At the end of a palletizing arm, this part turns with the last joint's gearing and carries whatever tool the integrator fits. Depths run inward from the tool's face.

- Tool face: ISO 9409-1-63-4-M6, with a 40 mm pilot and a 6 mm pin.
- A plug-in air and signal socket, Ø34 × 7 mm with a Ø20 body behind, sits below the pilot, 6 mm in. Two M3 × 8 screws on a 27 mm circle hold it, with 3.5 mm of grip.
- The joint's fixed cap begins at 29 mm. Its lip seal, 90 mm outside, runs on Ø78 from 30 to 36 mm.
- A bearing's inner ring, bore 60 mm, starts at 40 mm; its shoulder is Ø68.
- At 48 mm lies the gearing's clamp: eight M6 screws on 33 mm with 11 mm of grip, and four Ø4 dowels on 51 mm. A Ø20 tube is bonded in on the axis.
- Load: 43 kg hanging, and 267 N m of torque in a brake stop.
- 12 a year.

Bearing seat, seal track and tool pilot share one axis, so this is a turned part, drilled afterwards. 7075-T6 holds the M6 threads that are used at every tool change. Hard anodising, which the program leaves out, protects the track under the seal's lip.

The front is a Ø90 disc, 28 mm thick. It is as wide as the seal and runs 1 mm before the cap, so it shields the seal from dust. The thickness also keeps the ISO threads, 14 mm deep, and the socket's recess clear of the holes from behind.

From the back, M6 threads 11 mm deep take 20 mm screws. Their friction holds about 8 × 15,000 × 0.1 × 0.0165 = 200 N m, and four dowels take what a brake stop adds.

The bore steps from 40 to 34 to 20 mm, so the socket sinks below the pilot and a standard tool that centres there still seats on the face.

The model, in OpenSCAD:

```openscad
// Tool flange. The tool's face lies at z = -118; depths from it run toward +z.

$fn = 96;
eps = 0.01;

PRESS = 0.02;
LEAD = 0.5;  // lead-in chamfer
GAP = 1;  // running gap between a link and the next
PITCH = [[3, 0.5], [6, 1]];
TAP_DRILL = [[3, 2.5], [6, 5]];
DRILL_POINT = 140;
HUB_SCREWS = 8;
HUB_DOWELS = 4;

// housing
neck = 90;

// the dowels that carry the torque
dowel = 4;
dowel_l = 12;

// crossed roller bearing with its catalogue's shoulders, its cap and clamp, and the lip seal
bearing_bore = 60;
bearing_w = 13;
inner_shoulder = 68;
bearing_cap_t = 9;
bearing_spigot = 2;
clamp_t = 5;
clamp_lip = 3;
land_d = 78;

// strain wave set
hub_t = 6;
hub_drop = 4;
hub_pcd = 33;
hub_m = 6;
hub_screw_l = 20;
hub_dowel_pcd = 51;

// shafts
tube_d = 22;
tube_seat = tube_d - 2;

TOOL_D = 90;
TOOL_T = 28;
TOOL_LEAD = 1;
ISO_PCD = 63;
ISO_M = 6;
ISO_PILOT = 40;
ISO_PIN = 6;
ISO_DEPTH = 6;
TOOL_SOCKET_D = 34;
TOOL_SOCKET_T = 7;
TOOL_SOCKET_PCD = 27;
TOOL_SOCKET_M = 3;
TOOL_SOCKET_SCREW_L = 8;

// levels along the joint's axis
out_z = -neck;
bearing_z = out_z + GAP + bearing_cap_t + bearing_spigot;
cup_z = bearing_z + bearing_w + clamp_lip + 1;
flange_top = cup_z - hub_drop - clamp_t;
ISO_Z = out_z - TOOL_T;
TOOL_SOCKET_Z = ISO_Z + ISO_DEPTH;
socket_floor = TOOL_SOCKET_Z + TOOL_SOCKET_T;

// Depth of a blind thread for a screw of length l that passes this grip.
function blind(l, m, grip) = ceil(l - grip + 1.5 * lookup(m, PITCH));

// Spreads children over a bolt circle.
module bolt_circle(pcd, count, start = 0) {
    for (k = [0 : count - 1])
        rotate([0, 0, start + 360 * k / count])
            translate([pcd / 2, 0, 0])
                children();
}

// A blind hole down from z = 0, with the drill's point at its end.
module blind_hole(d, depth, drill_d, drilled_depth) {
    r = drill_d / 2;
    translate([0, 0, -depth])
        cylinder(d = d, h = depth + eps);
    rotate_extrude()
        polygon([
            [0, 0],
            [r, 0],
            [r, -drilled_depth],
            [0, -drilled_depth - r / tan(DRILL_POINT / 2)]
        ]);
}

module tapped(m, depth) {
    blind_hole(m, depth, lookup(m, TAP_DRILL), depth + 2 * lookup(m, PITCH));
}

module reamed(d, depth) {
    blind_hole(d, depth, d, depth + LEAD);
}

// The last joint's output flange, which ends in the ISO face.
module tool_flange_body() {
    tool_r = TOOL_D / 2;
    land_r = land_d / 2;
    shoulder_r = inner_shoulder / 2;
    seat_r = (bearing_bore + PRESS / 2) / 2;
    pilot_r = ISO_PILOT / 2;
    socket_r = TOOL_SOCKET_D / 2;
    tube_r = tube_seat / 2;

    rotate_extrude()
        polygon([
            // tool's flange
            [tool_r - TOOL_LEAD, ISO_Z],
            [tool_r, ISO_Z + TOOL_LEAD],
            [tool_r, out_z - TOOL_LEAD],
            [tool_r - TOOL_LEAD, out_z],
            // the seal's land, the bearing's shoulder and its seat
            [land_r, out_z],
            [land_r, bearing_z - 2 - LEAD],
            [land_r - LEAD, bearing_z - 2],
            [shoulder_r, bearing_z - 2],
            [shoulder_r, bearing_z - LEAD],
            [shoulder_r - LEAD, bearing_z],
            [seat_r, bearing_z],
            [seat_r, flange_top - LEAD],
            [seat_r - LEAD, flange_top],
            // bore, from the back to the ISO face
            [tube_r + LEAD, flange_top],
            [tube_r, flange_top - LEAD],
            [tube_r, socket_floor + LEAD],
            [tube_r + LEAD, socket_floor],
            [socket_r, socket_floor],
            [socket_r, TOOL_SOCKET_Z + LEAD],
            [socket_r + LEAD, TOOL_SOCKET_Z],
            [pilot_r, TOOL_SOCKET_Z],
            [pilot_r, ISO_Z + LEAD],
            [pilot_r + LEAD, ISO_Z]
        ]);
}

// In the flange's back: the threads for the hub's screws, and the dowels that take the torque from the clamp.
module hub_holes() {
    translate([0, 0, flange_top]) {
        bolt_circle(hub_pcd, HUB_SCREWS)
            tapped(hub_m, blind(hub_screw_l, hub_m, hub_t + clamp_t));
        bolt_circle(hub_dowel_pcd, HUB_DOWELS, 180 / HUB_SCREWS)
            reamed(dowel, dowel_l / 2);
    }
}

module tool_flange_holes() {
    hub_holes();

    translate([0, 0, ISO_Z])
        rotate([180, 0, 0]) {
            bolt_circle(ISO_PCD, 4, 45)
                tapped(ISO_M, 14);
            translate([ISO_PCD / 2, 0, 0])
                reamed(ISO_PIN, 7);
        }

    translate([0, 0, socket_floor])
        rotate([180, 0, 0])
            bolt_circle(TOOL_SOCKET_PCD, 2, 90)
                tapped(TOOL_SOCKET_M, blind(TOOL_SOCKET_SCREW_L, TOOL_SOCKET_M, TOOL_SOCKET_T / 2));
}

difference() {
    tool_flange_body();
    tool_flange_holes();
}
```
